- Stiffener for a stacker's hollow fork, one inside each side flange; 800 a year.
- Datum: x from the fork heel, z from the fork's top face.
- The fork is an inverted channel of 6.35 mm S355, 180 mm wide and 65 mm deep, with 10 mm inside bend radii. It runs back to x = -112 through the carriage.
- Each fork carries 6.87 kN, centred at x = 600.
- A closing nose piece begins at x = 1,070 between the two stiffeners, and must be tied to them.
- The flange's lower edge rises by 10 mm between x = 992 and 1,092. Nothing may hang below it.
- When the fork is down, a leg 121 mm wide stands inside it. Keep 8 mm free on each side.

Alone, the folded channel has a section modulus of about 14,000 mm³. At the heel it would see 6.87 kN × 600 mm / 14,000 = 294 MPa, too near the 355 MPa yield for a part that is loaded again and again.

Two 12.7 mm bars raise the modulus to about 34,800 mm³ and bring the stress down to 118 MPa. They leave 10 mm between fork and leg on each side.

The bar's top edge lies 16.35 mm below the fork's face, just under the bend, so it sits flat against the flange. It is 48.65 mm high as far as x = 300, where bending is greatest, then tapers to 30 mm at the tip. It ends at x = 1,110 and so laps the nose by 40 mm for its weld.

S355 matches the fork. Laser cutting makes the taper directly, and the flat blank fits either flange.

CAD program (build123d, mm):

```python
"""Fork bar."""

import math
from build123d import *

T_FORK = 6.35
T_PLATE = 12.7
FORK_H = 65
FORK_BEND = 10
FORK_NOSE = 1100
FORK_BAR_END = FORK_NOSE + 10
FORK_R = FORK_BEND + T_FORK
BOX_BACK = -112
UP = (0, 0, 1)
FORE = (1, 0, 0)
FAR = (0, 1, 0)


def outline(plane, corners):
    """A closed sketch through corners (u, v) or (u, v, radius)."""
    spots, legs = [Vector(c[0], c[1]) for c in corners], []
    for k, (corner, spot) in enumerate(zip(corners, spots)):
        back, on = (spots[k - 1] - spot).normalized(), (spots[(k + 1) % len(spots)] - spot).normalized()
        radius, half = corner[2] if len(corner) > 2 else 0, math.acos(max(back.dot(on), -1)) / 2
        reach = radius / math.tan(half)
        legs.append((spot + back * reach, spot + (back + on).normalized() * (radius / math.sin(half) - radius) if radius else None, spot + on * reach))
    with BuildSketch(plane) as sketch:
        with BuildLine():
            for (start, middle, end), following in zip(legs, legs[1:] + legs[:1]):
                if middle is not None:
                    ThreePointArc(start, middle, end)
                if (following[0] - end).length > 1e-6:
                    Line(end, following[0])
        make_face()
    return sketch.sketch


def prism(axis, start, end, corners, mode=Mode.ADD):
    """An outline extruded along an axis; its corners are (y, z) for "x", (x, z) for "y" and (x, y) for "z"."""
    plane, way = {"x": (Plane.YZ.offset(start), FORE), "y": (Plane.XZ.offset(-start), FAR), "z": (Plane.XY.offset(start), UP)}[axis]
    extrude(outline(plane, corners), amount=end - start, dir=way, mode=mode)


def about(width, middle=0):
    return middle - width / 2, middle + width / 2


top = -FORK_R
with BuildPart() as bar:  # stiffens each flange from inside and laps the nose; welded along its lower edge, and on top at both ends
    prism("y", *about(T_PLATE), [(BOX_BACK, -FORK_H), (300, -FORK_H), (FORK_BAR_END, top - 30), (FORK_BAR_END, top), (BOX_BACK, top)])

result = bar.part
```
